Rear half of an oil-filled robot wrist, between forearm and fork. Datum: the forearm joint's centre; x forward, y left, z up, mm.

- Forearm, x 0: 132 flange, 84 pilot 4 long, six M8 on a 112 circle from 30°, 6 mm pin at y 56.
- Fork, x 120: flat face, 218 × 164; M8 screws enter it at (±60, ±69), 6 mm pins at (84, 60) and (−84, −60).
- Central shaft: two 35 × 55 × 10 bearings between x 64 and 84, a 47 × 7 seal behind.
- Gears of 81 diameter turn at y −58.5 (x 85 to 97) and y 58.5 (x 101 to 113).
- M12 oil plugs above and below; two M6 screws on each side at x 65, z ±13.
- Bending 300 Nm, torque 220 Nm.
- 400 a year, kept light.

Weight here loads the whole arm, so the case is aluminium A356, sand cast on one core and heat treated to T6. The core draws out through the large fork joint.

The gears set the width. Their teeth reach 58.5 + 40.5 = 99 mm from the axis. Inside walls start at 103 mm and taper with 2° of draft, leaving 2.7 mm beside the rearmost gear. Side walls are 6 mm thick.

The rear wall is 28 mm thick, because the M8 threads go 21 mm deep and must not open into the oil. With 300 Nm on six screws, the highest takes 2 × 300 / (6 × 0.056) = 1.8 kN. A boss that tapers from 74 to 70 mm carries the bearings forward from this wall.

The fork's screws sit in channels open to the rear, with 19 mm of metal under their heads, so they can be tightened beside the forearm flange. Small raised pads carry the side screws. Even there the wall is only 9 mm thick, and the four M6 holes reach 14 mm deep with the drill's point, so in the plain wall they would open into the oil. A rib inside each side wall makes it 18 mm thick there and leaves 4 mm of metal behind the holes, so a screw can come out while the wrist holds oil. The ribs run forward from the rear wall and taper, so the core still draws. They end at x 74, 11 mm behind the rearmost gear, and together add 80 g.

CAD program (CadQuery, mm):

```python
"""Wrist case. The origin is the wrist's centre, 230 mm ahead of the forearm joint, which lies at x = -230."""

from math import copysign, cos, radians, sin, tan
import cadquery as cq

TUBE_REACH = 1230
DRAFT = 1.5
STOCK = 3
LEAD_IN = 0.5
DRILL_POINT = 140  # carbide drills
PITCH = {3: 0.5, 4: 0.7, 5: 0.8, 6: 1, 8: 1.25, 10: 1.5, 12: 1.75, 16: 2, 20: 2.5}
CLEAR = {3: 3.4, 4: 4.5, 5: 5.5, 6: 6.6, 8: 9, 10: 11, 12: 13.5, 16: 17.5, 20: 22}
HEAD = {3: 5.5, 4: 7, 5: 8.5, 6: 10, 8: 13, 10: 16, 12: 18, 16: 24, 20: 30}
TUBE_FLANGE_D = 132
TUBE_END = 1000
TUBE_PILOT_D = 84
HUB_SEAL = (32, 47, 7)
WRIST_REAR, WRIST_SEAM = TUBE_END - TUBE_REACH, -110
WRIST_HALF_W = 109
WRIST_HALF_H = 82
WRIST_GRIP = 19
WRIST_PAD, WRIST_PAD_SCREW = (72, 52, 3), (-165, 110.2, 13)
DRIVE_5_X = -146


def polar(r, angle):
    return r * cos(radians(angle)), r * sin(radians(angle))


def up(z, x=0, y=0):
    return cq.Location(cq.Plane((x, y, z), (1, 0, 0), (0, 0, 1)))


def down(z, x=0, y=0):
    return cq.Location(cq.Plane((x, y, z), (1, 0, 0), (0, 0, -1)))


def front(x, y=0, z=0):
    return cq.Location(cq.Plane((x, y, z), (0, 1, 0), (1, 0, 0)))


def rear(x, y=0, z=0):
    return cq.Location(cq.Plane((x, y, z), (0, -1, 0), (-1, 0, 0)))


def left(y, x=0, z=0):
    return cq.Location(cq.Plane((x, y, z), (1, 0, 0), (0, 1, 0)))


def right(y, x=0, z=0):
    return cq.Location(cq.Plane((x, y, z), (1, 0, 0), (0, -1, 0)))


def spots(face, points):
    return [face * up(0, *point) for point in points]


def evenly(count):
    return [(k + 0.5) * 360 / count for k in range(count)]


def corners(x, y):
    return [(x, y), (-x, y), (-x, -y), (x, -y)]


WRIST_PAD_SEATS = [
    side(way * WRIST_PAD_SCREW[1], WRIST_PAD_SCREW[0], k * WRIST_PAD_SCREW[2]) * cq.Location((0, 0, 0), (0, 1, 0), -2)
    for side, way in ((left, 1), (right, -1))
    for k in (-1, 1)
]
TUBE_FLANGE_XY = [polar(56, a) for a in evenly(6)]
TUBE_FLANGE_DOWEL_XY = [(56, 0)]
WRIST_XY = corners(60, 69)
WRIST_DOWEL_XY = [(84, 60), (-84, -60)]
WRIST_PLUGS = [up(WRIST_HALF_H - 4, -135), down(-WRIST_HALF_H + 4, -135)]  # the wrist takes 1.6 litres of oil, which leaves it room to expand


def point_length(d):
    return d / 2 / tan(radians(DRILL_POINT / 2))


def sink(places, *wall):
    """Cutters for round holes with this (r, z) wall."""
    hole = cq.Workplane("XZ").polyline([(0, wall[0][1]), *wall]).close().revolve(360, (0, 0, 0), (0, 1, 0)).val()
    return cq.Workplane().newObject([hole.moved(place) for place in places])


def seat(places, d, stock=STOCK + 1):
    """A round flat seat: a spot face, or a counterbore if the stock is deep."""
    return sink(places, (d / 2, stock), (d / 2, 0), (0, 0))


def bore(places, d, depth, fit=True):
    """A flat-bottomed bore; one that fits has a lead-in."""
    mouth = [(d / 2 + LEAD_IN, 0), (d / 2, -LEAD_IN)] if fit else [(d / 2, 0)]
    return sink(places, *mouth, (d / 2, -depth), (0, -depth))


def drilled(places, d, depth, finished_d=0, finished_depth=0):
    mouth = [(finished_d / 2, 0), (finished_d / 2, -finished_depth)] if finished_d else []
    return sink(places, *mouth, (d / 2, -finished_depth), (d / 2, -depth), (0, -depth - point_length(d)))


def reamed(places, d, depth):
    return drilled(places, d - 0.15, depth + 0.6, d, depth + 0.5)


def tapped(places, d, depth):
    pitch = PITCH[d]
    return drilled(places, d - pitch, depth + 2 * pitch, d, depth)


def spot_faced_holes(places, size, grip, stock=STOCK):
    """Clearance holes in a casting, drilled from its joint face, with spot faces at places for the screw heads."""
    return (
        drilled([place * down(-grip) for place in places], CLEAR[size], grip + stock),
        seat(places, HEAD[size] + (3 if size > 6 else 2), stock),
    )


def centred(width, height, r):
    return cq.Sketch().rect(width, height).vertices().fillet(r)


def disc(d):
    return cq.Sketch().circle(d / 2)


def drafted(outline, place, height, r=0, draft=DRAFT):
    """An outline raised from place with draft, its far edge rounded."""
    lump = cq.Workplane().placeSketch(outline).extrude(height, taper=draft)
    if r:
        lump = lump.faces(">Z").edges().fillet(r)
    return cq.Workplane(obj=lump.val().moved(place))


def blend(part, lump, r, cut=False):
    """Adds a lump to a casting, or takes it out, with a fillet where they meet."""
    joined = part.cut(lump) if cut else part.union(lump)
    old = cq.Compound.makeCompound(part.edges().vals() + lump.edges().vals())

    def is_new(edge):
        points = [edge.positionAt(t) for t in (0.3, 0.6)]
        return any(cq.Vertex.makeVertex(p.x, p.y, p.z).distance(old) > 1e-3 for p in points)

    return joined.edges().filter(is_new).fillet(r)


# skin
length = WRIST_SEAM - WRIST_REAR + STOCK
skin = drafted(centred(2 * WRIST_HALF_W, 2 * WRIST_HALF_H, 32), rear(WRIST_SEAM + STOCK), length - 4, 24, 2)
skin = blend(skin, drafted(disc(TUBE_FLANGE_D + 8), rear(WRIST_REAR + 30), 30 + STOCK, draft=5), 4)
skin = skin.union(
    drafted(centred(2 * (WRIST_HALF_W + WRIST_PAD[2]), WRIST_PAD[1], 6), rear(WRIST_SEAM + STOCK), WRIST_PAD[0] + STOCK, 2.5, 2)
)
for y, z in WRIST_XY:
    pocket = drafted(centred(28, 44, 13), front(WRIST_REAR - 5, y, z + copysign(9, z)), length - 19, 2)
    skin = blend(skin, pocket, 3, cut=True)

# room
depth = WRIST_SEAM - WRIST_REAR - 28 + STOCK
room = drafted(centred(2 * (WRIST_HALF_W - 6), 2 * (WRIST_HALF_H - 12), 30), rear(WRIST_SEAM + STOCK), depth, 12, 2)
room = room.cut(drafted(disc(76), front(WRIST_REAR), DRIVE_5_X - WRIST_REAR + STOCK, 2, 2))
for y in (-110, 110):  # ribs inside the side walls keep the side screws' holes blind
    room = room.cut(drafted(centred(40, 45, 6), front(WRIST_REAR, y), WRIST_PAD_SCREW[0] - WRIST_REAR + 9, 2, 2))
for y, z in WRIST_XY:
    room = room.cut(drafted(centred(80, 60, 18), front(WRIST_REAR, y + copysign(19, y), z + copysign(10, z)), 130))

case = skin.cut(room)
case = case.cut(cq.Workplane("YZ", origin=(WRIST_SEAM, 0, 0)).rect(224, 170).extrude(STOCK + 1))
for cutter in (
    seat([front(DRIVE_5_X)], 76),
    bore([front(DRIVE_5_X)], 55, 20),
    bore([front(DRIVE_5_X - 20)], HUB_SEAL[1], 8),
    bore([front(DRIVE_5_X - 28)], 42, 22, fit=False),
    reamed(spots(front(WRIST_SEAM), WRIST_DOWEL_XY), 6, 9),
    seat([rear(WRIST_REAR)], TUBE_FLANGE_D + 8),
    bore([rear(WRIST_REAR)], TUBE_PILOT_D, 5),
    bore([rear(WRIST_REAR + 5)], 42, 30, fit=False),
    tapped(spots(rear(WRIST_REAR), TUBE_FLANGE_XY), 8, 21),
    reamed([rear(WRIST_REAR, *yz) for yz in TUBE_FLANGE_DOWEL_XY], 6, 9),
    *spot_faced_holes(spots(rear(WRIST_SEAM - WRIST_GRIP), WRIST_XY), 8, WRIST_GRIP, 5),
    seat(WRIST_PLUGS, 25, 5),
    tapped(WRIST_PLUGS, 12, 14),
    tapped(WRIST_PAD_SEATS, 6, 11),
):
    case = case.cut(cutter, clean=False)

result = case
```
